Grippers are bolted to this part, the last link of a 25 kg robot, by the standard face ISO 9409-1-50-4-M6: a 63 mm pilot, a 31.5 mm recess, four M6 on a 50 circle at 45° and a 6 mm dowel at (0, 25). The standard face must stand 23 mm ahead of the output of the last reducer. That output is a disc 86 mm across, with twelve M4 threads on a 74 circle from 15° on, a 5 mm hole at (0, −20) for a diamond pin whose shank is pressed into this part, and an open 12 mm hole in its middle that must be closed, with an O-ring round it in the disc's face; its fixed case begins 8 mm behind the disc's face. The gauge that sets the axis to zero has a 5 mm pin, which enters the rim at 90°, 6 mm ahead of the disc's face. Drives can bring 98 N m about the axis and 357 N m of tilting. Needed: 300 a year, for indoor use with wet parts.

Gripper changes wear threads and pilots, so the flange is steel, not aluminium, with 12 mm of thread for each M6. Blackened C45 would rust here: blackening protects only while it is oiled, and wet parts wash the oil away. So the steel is stainless 1.4057, quenched and tempered. The flange is turned on both sides, drilled, and left bare.

The body is 90 mm across. A 3 mm lip at the back fits over the 86 mm disc and centres the flange, and still clears the fixed case by 5 mm. The 5 mm diamond pin is pressed into a blind hole and only sets the angle.

The twelve M4 lie outside the 63 mm pilot, in 8 mm counterbores 7 deep, so their heads stay below the gripper's seat. At 98 N m each carries 98 / 0.037 / 12 = 221 N by friction; at 357 N m of tilting the most loaded sees 4 × 357 / (12 × 0.074) = 1,608 N.

Under the 31.5 mm recess, 6 deep, the middle stays solid, 17 mm thick, and closes the reducer's hole. A 5 mm hole in the rim takes the pin of a gauge for setting the axis to zero.

CAD program (CadQuery, mm):

```python
"""Tool flange, of stainless steel 1.4057, quenched and tempered, left bare."""

import math
import cadquery as cq

PITCH = {3: 0.5, 4: 0.7, 5: 0.8, 6: 1, 8: 1.25, 10: 1.5, 12: 1.75, 16: 2}
CLEARANCE = {3: 3.4, 4: 4.5, 5: 5.5, 6: 6.6, 8: 9, 10: 11, 12: 13.5, 16: 18}
TAP_RUNOUT = 3  # pitches drilled beyond a blind thread
DRILL_POINT, JIG_POINT = (0.5 / math.tan(math.radians(angle / 2)) for angle in (140, 118))  # the points of carbide and of steel drills, per mm of drill
EDGE_BREAK = 0.5

TO_FLANGE = 160  # wrist centre to the tool face
SMALL_DOWEL, SMALL_DOWEL_LONG = 5, 10
GEAR_OUTPUT = 86
GEAR_FLANGE_TO = 40
RIM_MASTER = 6
WRIST_NOSE_FACE = 97
J6_OUTPUT = WRIST_NOSE_FACE + GEAR_FLANGE_TO
TOOL_FLANGE, TOOL_FACE, TOOL_PILOT, TOOL_RECESS, TOOL_LIP = 90, TO_FLANGE - J6_OUTPUT, (63, 6), (31.5, 6), 3
TOOL_SHOULDER = TOOL_FACE - TOOL_PILOT[1]


def spin(profile):
    """Revolves a profile of (radius, height) about Z."""
    return cq.Workplane("XZ").polyline(profile).close().revolve(360, (0, 0, 0), (0, 1, 0))


def drill(places, d, depth, kind="ream", point=DRILL_POINT):
    """Blind holes at the places, to be cut."""
    profile = [(0, 0), (d / 2, 0), (d / 2, -depth)]
    if kind == "tap":
        core, more = d - PITCH[d], TAP_RUNOUT * PITCH[d]
        profile += [(core / 2, -depth), (core / 2, -depth - more), (0, -depth - more - point * core)]
    else:
        profile += [(0, -depth - point * d)]
    hole = spin(profile).val()
    return places.eachpoint(lambda loc: hole.moved(loc), useLocalCoordinates=True)


TOOL_PROFILE = [
    (0, 0),
    (GEAR_OUTPUT / 2, 0),
    (GEAR_OUTPUT / 2, 0.4 - TOOL_LIP),
    (GEAR_OUTPUT / 2 + 0.4, -TOOL_LIP),
    (TOOL_FLANGE / 2 - EDGE_BREAK, -TOOL_LIP),
    (TOOL_FLANGE / 2, EDGE_BREAK - TOOL_LIP),
    (TOOL_FLANGE / 2, TOOL_SHOULDER - 1),
    (TOOL_FLANGE / 2 - 1, TOOL_SHOULDER),
    (TOOL_PILOT[0] / 2, TOOL_SHOULDER),
    (TOOL_PILOT[0] / 2, TOOL_FACE - 0.5),
    (TOOL_PILOT[0] / 2 - 0.5, TOOL_FACE),
    (TOOL_RECESS[0] / 2 + 0.5, TOOL_FACE),
    (TOOL_RECESS[0] / 2, TOOL_FACE - 0.5),
    (TOOL_RECESS[0] / 2, TOOL_FACE - TOOL_RECESS[1]),
    (0, TOOL_FACE - TOOL_RECESS[1]),
]

flange = spin(TOOL_PROFILE)

# flange screw holes
flange = (
    flange.copyWorkplane(cq.Workplane("XY", origin=(0, 0, TOOL_SHOULDER)))
    .polarArray(74 / 2, 15, 360, 12)
    .cboreHole(CLEARANCE[4], 8, TOOL_SHOULDER - 10)
)

# J6 dowel hole
output_face = cq.Workplane(cq.Plane(origin=(0, 0, 0), xDir=(-1, 0, 0), normal=(0, 0, -1)))
flange = flange.cut(drill(output_face.pushPoints([(0, -20)]), SMALL_DOWEL, SMALL_DOWEL_LONG / 2))

# tool holes
tool_face = cq.Workplane("XY", origin=(0, 0, TOOL_FACE))
flange = flange.cut(drill(tool_face.polarArray(50 / 2, 45, 360, 4), 6, 12, "tap"))

# tool dowel hole
flange = flange.cut(drill(tool_face.pushPoints([(0, 25)]), 6, 8))

# mastering hole, for the pin of the gauge that sets the axis to zero
rim = cq.Workplane(cq.Plane(origin=(0, TOOL_FLANGE / 2, 6), xDir=(0, 0, 1), normal=(0, 1, 0)))
flange = flange.cut(drill(rim.pushPoints([(0, 0)]), SMALL_DOWEL, RIM_MASTER, point=JIG_POINT))

result = flange
```
